One upright side of an engraving mill's fixed gantry, which joins the base to the cross beam and carries the cross-feed motor. All positions are from the feed screw's axis. The beam's end, 20 × 80 mm, lies 12 to 32 mm behind it and 40 mm above and below; it offers M5 threads at ±30 mm and 5 mm dowel holes at ±10 mm, all 22 mm behind. The base member's outer face spans 109 to 149 mm below and ends 2 mm behind, with dowel holes 129 mm below, 6 and 62 mm ahead, and slots for M5 nuts 119 and 139 mm below. The NEMA 17 motor goes outside: 22 mm pilot, four M3 on a 31 mm square, 42.3 mm body. A spindle clamp sweeps past everywhere more than 31 mm ahead and higher than 49 mm below. The cutter loads the gantry with 30 N, and the carriage can hit the inner face with 175 N, 24 mm above the axis. Yearly need: 600.

The plate has to reach forward at the base and stay back higher up, where the clamp sweeps past. So its front edge runs straight down 21 mm ahead of the axis, then slopes forward to a foot 83 mm long, 73 mm of it on the base member. That wide foot lets the two lower dowels stand 56 mm apart, which squares the gantry.

I mill it from 10 mm 6061 and anodise it. Four dowels are pressed into 4.98 mm reamed holes, 5 mm deep in the inner face, so they locate and the screws only clamp. The M5 heads sink 3 mm into the outer face, and the beam's two lie at ±30 mm, clear of the motor's body.

The motor is centred by a 22.1 mm bore. Its M3 screws enter from inside, with heads 4 mm deep in counterbores. The metal 24 mm above the axis stays whole, because the carriage's stop lands there.

The model, in build123d:

```python
"""Right gantry plate."""

from build123d import *

CLEAR = {3: 3.4, 4: 4.5, 5: 5.5}
COUNTERBORE = {3: 6, 4: 8, 5: 10.5}
SEAT_DEPTH = {3: 4, 4: 4.5, 5: 3}  # counterbores
PLATE = 10
EDGE = 0.4  # chamfer round each face
LEAD_IN = 0.5  # chamfer on the pilot bore
REAM_STOCK, REAM_RUN_OUT = 0.2, 0.6  # a reamer's drill is so much smaller and deeper
CELL = 20
END_H = 50
FOOT_H = 9
BASE_TOP = FOOT_H + END_H
MEMBER_Z = BASE_TOP - CELL
MEMBER_SLOTS = (MEMBER_Z - CELL / 2, MEMBER_Z + CELL / 2)
BEAM_CELLS, BEAM_Y, BEAM_Z = 4, 110, 168  # front face and middle
BEAM_H = BEAM_CELLS * CELL
BEAM_SCREW_Z = 1.5 * CELL  # the outer cores, clear of the motor
X_SCREW_Y = 98
GANTRY_FRONT, GANTRY_TOE, GANTRY_HEEL = 77, 27, 110
GANTRY_KNEE_Z, GANTRY_TOE_Z = 101, 58  # ends of the front slope
GANTRY_NECK_Z, GANTRY_HEEL_Z = 122, 75  # ends of the rear slope
GANTRY_CROWN_R, GANTRY_SWEEP_R, GANTRY_CORNER_R = 25, 30, 3
GANTRY_SCREW_Y, GANTRY_DOWEL_Y = (44, 78), (36, 92)
GANTRY_PRESS = 4.98
BEAM_DOWEL_Z = CELL / 2
MOTOR_BOLTS = 31
PILOT_BORE = 22.1
DOWEL_DEPTH = 5
DOWEL_LEAD_IN = 0.3
DOWN = (Align.CENTER, Align.CENTER, Align.MAX)
SIDES = (-1, 1)


def grid(wide, high):
    return [(i * wide / 2, j * high / 2) for i in SIDES for j in SIDES]


def facing(origin, z_dir, x_dir=None):
    """A place whose z axis points along z_dir."""
    return Location(Plane(origin, x_dir=x_dir or ((0, 1, 0) if z_dir[0] else (1, 0, 0)), z_dir=z_dir))


MOTOR_HOLES = grid(MOTOR_BOLTS, MOTOR_BOLTS)
GANTRY_HOLES = [(y - X_SCREW_Y, z - BEAM_Z) for y in GANTRY_SCREW_Y for z in MEMBER_SLOTS]
BEAM_HOLES = [(BEAM_Y + CELL / 2 - X_SCREW_Y, s * BEAM_SCREW_Z) for s in SIDES]
GANTRY_DOWELS = [*[(y - X_SCREW_Y, MEMBER_Z - BEAM_Z) for y in GANTRY_DOWEL_Y], *[(BEAM_Y + CELL / 2 - X_SCREW_Y, s * BEAM_DOWEL_Z) for s in SIDES]]


def plate(outline, thickness=PLATE):
    """A plate from z = 0 up, chamfered round both faces."""
    with BuildPart() as p:
        extrude(outline, thickness)
        faces = p.faces().sort_by(Axis.Z)
        chamfer(faces[0].edges() + faces[-1].edges(), EDGE)
    return p.part


def bore(d, depth, lead_in=LEAD_IN):
    """The room of a bore with a chamfered mouth, from z = 0 down."""
    with BuildPart() as p:
        Cylinder(d / 2, depth, align=DOWN)
        Cone(d / 2, d / 2 + lead_in, lead_in, align=DOWN)
    return p.part


def sunk_hole(size, depth=PLATE):
    """The room of a counterbored screw hole, from z = 0 down."""
    with BuildPart() as p:
        Cylinder(CLEAR[size] / 2, depth, align=DOWN)
        Cylinder(COUNTERBORE[size] / 2, SEAT_DEPTH[size], align=DOWN)
    return p.part


def reamed_hole(d, depth, lead_in):
    """The room of a blind reamed hole and of its drill, from z = 0 down."""
    with BuildPart() as p:
        add(bore(d, depth, lead_in))
        Cylinder(round(d - REAM_STOCK, 1) / 2, depth + REAM_RUN_OUT, align=DOWN)
    return p.part


def places(points, z, way=1):
    """Places on a face at height z that looks up (1) or down (-1)."""
    return Locations(*[facing((x, y, z), (0, 0, way)) for x, y in points])


def gantry_outline():
    """The gantry plate seen from the right, with the X screw at the origin."""
    top, bottom, rear = BEAM_Z + BEAM_H / 2, MEMBER_Z - CELL, BEAM_Y + CELL
    corners = [(GANTRY_TOE, bottom, GANTRY_CORNER_R), (GANTRY_HEEL, bottom, GANTRY_CORNER_R), (GANTRY_HEEL, GANTRY_HEEL_Z, GANTRY_SWEEP_R),
               (rear, GANTRY_NECK_Z, GANTRY_SWEEP_R), (rear, top, GANTRY_CORNER_R), (GANTRY_FRONT, top, GANTRY_CROWN_R),
               (GANTRY_FRONT, GANTRY_KNEE_Z, GANTRY_SWEEP_R), (GANTRY_TOE, GANTRY_TOE_Z, GANTRY_SWEEP_R)]
    with BuildSketch() as s:
        Polygon(*[(y - X_SCREW_Y, z - BEAM_Z) for y, z, _ in corners], align=None)
        for y, z, radius in corners:
            fillet(s.vertices().sort_by_distance((y - X_SCREW_Y, z - BEAM_Z, 0))[0], radius)
    return s.sketch


with BuildPart() as p:
    add(plate(gantry_outline()))
    with places(GANTRY_HOLES + BEAM_HOLES, PLATE):
        add(sunk_hole(5), mode=Mode.SUBTRACT)
    with places([(0, 0)], PLATE):
        add(bore(PILOT_BORE, PLATE), mode=Mode.SUBTRACT)  # NEMA 17 pilot and bolts
    with places(MOTOR_HOLES, 0, -1):
        add(sunk_hole(3), mode=Mode.SUBTRACT)
    with places(GANTRY_DOWELS, 0, -1):
        add(reamed_hole(GANTRY_PRESS, DOWEL_DEPTH, DOWEL_LEAD_IN), mode=Mode.SUBTRACT)

result = p.part
```
